- Job: carry the flux and the windings of a two-pole DC armature, and pass 3.05 N·m to its shaft.
- Speed 1,750 rpm, so the flux in it alternates at 29 Hz.
- Datum: the shaft's axis. The shaft's seat is 28.02 mm across and knurled, with a 31 mm collar at its front end.
- Magnets: 90 mm bore, 130° arcs, 154 mm long. They are to give 4.7 mWb a pole at about 0.36 T in the gap.
- Winding: 16 bundles of 36 wires, each wire 1.18 mm, laid in from outside. Every bundle lies in 0.25 mm insulation and is closed by a 0.8 mm channel.
- Build errors may take 0.4 mm of the air gap.
- 3,000 needed yearly.

The flux alternates, so a solid core would heat itself with eddy currents. This one is a stack of 0.5 mm electrical steel sheets, about 250 of them, stamped to one outline and interlocked in the die.

An outside of 88 mm leaves a 1 mm gap, of which at least 0.6 mm remains after build errors. For 4.7 mWb at 0.36 T under 130°, the length comes to about 128 mm.

The 16 teeth have parallel sides 5 mm apart, so the flux density stays even along them. About 5.8 teeth lie under a pole: 0.0047 / (5.8 × 0.005 × 0.128) = 1.27 T. Behind the slots 11.8 mm of steel remains, which carries half the flux at 1.55 T.

Round slot bottoms let the insulation lie flat without a crease. The 36 wires fill about 40 % of the room that insulation and channel leave. The 3 mm mouths pass the wire, and the tooth tips beside them hold the channels in.

The model, in CadQuery:

```python
"""Core."""

from math import cos, pi, sin, tan
import cadquery as cq

CORE_D, CORE_BORE, CORE_L = 88, 28, 128
SLOTS, TOOTH_W, SLOT_ROOT, SLOT_ROOF, SLOT_MOUTH = 16, 5, 29, 40.5, 3  # SLOT_ROOT: the centre of a slot's round bottom
SLOT_R = SLOT_ROOT * sin(pi / SLOTS) - TOOTH_W / 2


def slot_flank(inset, top):
    """A slot's flank along its parallel tooth, from the round bottom outward; the slot lies along +x and is drawn in by inset."""
    radius, lean = SLOT_R - inset, pi / SLOTS
    x, y = SLOT_ROOT - radius * sin(lean), radius * cos(lean)
    return (x, y), (top, y + (top - x) * tan(lean))


(x, y), (top, wide) = slot_flank(0, SLOT_ROOF)
slot = (
    cq.Workplane("XY")
    .moveTo(x, -y)
    .lineTo(top, -wide)
    .lineTo(top, -SLOT_MOUTH / 2)
    .lineTo(CORE_D / 2 + 1, -SLOT_MOUTH / 2)
    .lineTo(CORE_D / 2 + 1, SLOT_MOUTH / 2)
    .lineTo(top, SLOT_MOUTH / 2)
    .lineTo(top, wide)
    .lineTo(x, y)
    .threePointArc((SLOT_ROOT - SLOT_R, 0), (x, -y))
    .close()
    .extrude(CORE_L / 2, both=True)
)

core = (
    cq.Workplane("XY")
    .circle(CORE_D / 2)
    .circle(CORE_BORE / 2)
    .extrude(CORE_L / 2, both=True)
)
for i in range(SLOTS):
    core = core.cut(slot.rotate((0, 0, 0), (0, 0, 1), i * 360 / SLOTS))

result = core
```
